We need the plate that closes the top of a mobile robot's hull and carries the cabinet above it. Take the plate's centre as datum, X lengthwise.

- The hull wall below is 700 × 520 mm outside, with R100 corners and 3 mm thick. A clear window strip, 5 mm thick, stands on the plate along the same outline.
- Four pillars with M12 studs stand at X ±325, Y ±110. Each presses down with up to 190 N on a slope.
- Two clear air tubes, 80 outside and 74 inside, stand at (-60, 110) and (295, 0).
- Under the first tube hangs an 80 mm fan on four M4 studs, 71.5 mm square.

Rain and road mud reach the outside, and the hull must stay dry. We build 50 a year.

The plate has to seal the hull, pass air and hold four pillars. I cut it by laser from 5052-H32 aluminium, which welds well to a hull wall of the same kind. It stays flat and needs no tool.

The pillars stand only 22 mm from the inside of the end walls, so their load goes almost straight into the wall. That lets me use 2.28 mm sheet. Jolts still have to be tested, because a thin plate is weakest right there.

The outline follows the wall, 700 × 520 with R100 corners, so one weld runs round the edge.

The two air holes are 74 mm, the bore of the tubes and not their outside. Each tube then stands on the plate with its whole 3 mm wall and can be bonded there, and the air meets no step.

The pillar holes are 12.5 mm for M12. The fan's four holes are 4 mm, for studs clinched into the sheet, so no loose screw passes through the deck.

The model, in FreeCAD:

```python
"""Deck."""

import FreeCAD as App
import Part
from FreeCAD import Vector

SIDES = (-1, 1)
LENGTH, CORNER = 700, 100
WIDTH = 520
DECK_T = 2.28
DUCTS = [(-60, 110), (295, 0)]
DUCT_D = 80
DUCT_WALL = 3
PILLAR_X = 325
PILLAR_Y = 110
PILLARS = [(a * PILLAR_X, b * PILLAR_Y) for a in SIDES for b in SIDES]
PILLAR_THREAD = 12
FAN_HOLES = 71.5


def corners(length, width, about=(0, 0)):
    return [(about[0] + a * length / 2, about[1] + b * width / 2) for a in SIDES for b in SIDES]


def holes(d, places, z0, z1):
    return [Part.makeCylinder(d / 2, z1 - z0, Vector(x, y, z0)) for x, y in places]


HULL_FAN_STUDS = corners(FAN_HOLES, FAN_HOLES, DUCTS[0])

deck = Part.makeBox(LENGTH, WIDTH, DECK_T, Vector(-LENGTH / 2, -WIDTH / 2, 0))
deck = deck.makeFillet(CORNER, [e for e in deck.Edges if e.BoundBox.ZLength > DECK_T / 2])
deck = deck.cut(
    holes(PILLAR_THREAD + 0.5, PILLARS, 0, DECK_T)
    + holes(DUCT_D - 2 * DUCT_WALL, DUCTS, 0, DECK_T)
    + holes(4, HULL_FAN_STUDS, 0, DECK_T)
)

result = deck
Part.show(result)
```
